A small pool robot rolls on four free-running wheels at up to 0.3 m/s, under water with sand about, and nobody will ever grease them. Each turns on a fixed 3 mm stainless pin, 16 mm above the floor at the sides and 16.5 mm at the nose and tail, between fork legs 11 mm apart; the fork's bridge is 18.6 mm above the pin. In the water a wheel carries a few newtons, but set down crooked on the poolside one may take the robot's whole 32 N. That makes 200,000 a year.

Acetal slides on stainless steel without grease, so the wheel needs no bush or bearing. The side pins' height fixes the diameter at 32 mm.

The hub is 10 mm wide, which leaves 0.5 mm to each fork leg. The bore is 3.3 mm in the middle and 3.4 mm at the faces: loose enough for grit to wash through. Because of this taper a new wheel bears on the pin only near its middle. With 32 N on 2 mm of its width, the bearing pressure is 32 / (3 x 2) = 5.3 MPa, which is still low for acetal.

Between hub and rim is a web of 2.2 mm, and the rim is about 3 mm thick. A solid disc would cool slowly and sink at the tread, and would use more plastic.

The mould parts in the middle of the tread, so every surface tapers both ways and no slide is needed. The tread falls 0.2 mm from its middle to its edges, which are rounded by 1.2 mm.

The model, in CadQuery:

```python
"""Wheel, lying flat: its axle is the Z axis, and the middle of its tread is at Z = 0."""

import cadquery as cq

WHEEL_D = 32
WHEEL_W = 10
AXLE_D = 3

r, half = WHEEL_D / 2, WHEEL_W / 2
side = [(AXLE_D / 2 + 0.15, 0), (AXLE_D / 2 + 0.2, half), (3.6, half), (3.8, 1.1), (r - 3, 1.1), (r - 2.7, half - 0.5), (r - 0.2, half - 0.5), (r, 0)]
wheel = (
    cq.Workplane("XZ")
    .polyline(side + [(x, -z) for x, z in side[-2:0:-1]])
    .close()
    .revolve(360, (0, 0), (0, 1))
    .edges(cq.selectors.RadiusNthSelector(-2))
    .fillet(1.2)
)

result = wheel
```
